- Soft running surface of a roller in a mecanum wheel. It grips classroom floors, and the wheel should roll without bumps.
- Wheel: rolling radius 24 mm, nine rollers 40° apart, axes at 45° to the axle, each axis 19.6 mm from it at the roller's middle.
- Core, of PP: 22.6 mm long, radius 2.6 mm in the middle, tapering straight to 2.1 at 10.9 mm on either side, then plain. Its ends must stay bare.
- Hub: leaves a radius of 4.8 mm round the roller's middle, and 3.45 at 11.55 mm from it.
- Load up to 23 N on one roller.
- A yearly 108,000.

The wheel's outline settles the shape. In the middle the radius is 24 − 19.6 = 4.4 mm. Each roller hands over to the next 20° from its middle. There the floor touches it 0.707 × (24 sin 20° + 19.6 tan 20°) = 10.85 mm along its axis, so the tread is 21.8 mm long.

At that point the roller's axis is 19.6 / cos 20° = 20.86 mm from the axle. This leaves 3.14 mm along the wheel's radius, or 3.05 mm square to the roller's axis. One arc through these radii makes the barrel, and a straight cylinder would bump.

The end edges are rounded by 0.4 mm. That costs a slight dip at the handover.

TPE gives grip and is moulded straight over the core, so nothing has to be fitted or glued. It fills the core's taper and is held by shape as well as by bond. It is 1.8 mm thick in the middle and 0.95 mm at the ends, and leaves about 0.4 mm to the hub.

CAD program (build123d, mm):

```python
"""Roller tread."""

from build123d import *

ROLLER_R = 4.4
TREAD_L = 21.8
TREAD_END_R = 3.05  # the barrel keeps the wheel's outline round
TREAD_EDGE = 0.4
CORE_END_R = 2.1
CORE_MID_R = 2.6  # the swelling locks the tread


def tread_barrel():
    with BuildPart() as barrel:
        with BuildSketch(Plane.XZ) as section:
            with BuildLine():
                ThreePointArc((TREAD_END_R, -TREAD_L / 2), (ROLLER_R, 0), (TREAD_END_R, TREAD_L / 2))
                Polyline((TREAD_END_R, TREAD_L / 2), (0, TREAD_L / 2), (0, -TREAD_L / 2), (TREAD_END_R, -TREAD_L / 2))
            make_face()
            fillet(section.vertices().group_by(Axis.X)[-1], TREAD_EDGE)
        revolve(axis=Axis.Z)
    return barrel.part


with BuildPart() as tread:
    add(tread_barrel())
    with BuildSketch(Plane.XZ):
        Polygon((0, -TREAD_L / 2), (CORE_END_R, -TREAD_L / 2), (CORE_MID_R, 0), (CORE_END_R, TREAD_L / 2), (0, TREAD_L / 2), align=None)
    revolve(axis=Axis.Z, mode=Mode.SUBTRACT)

result = tread.part
```
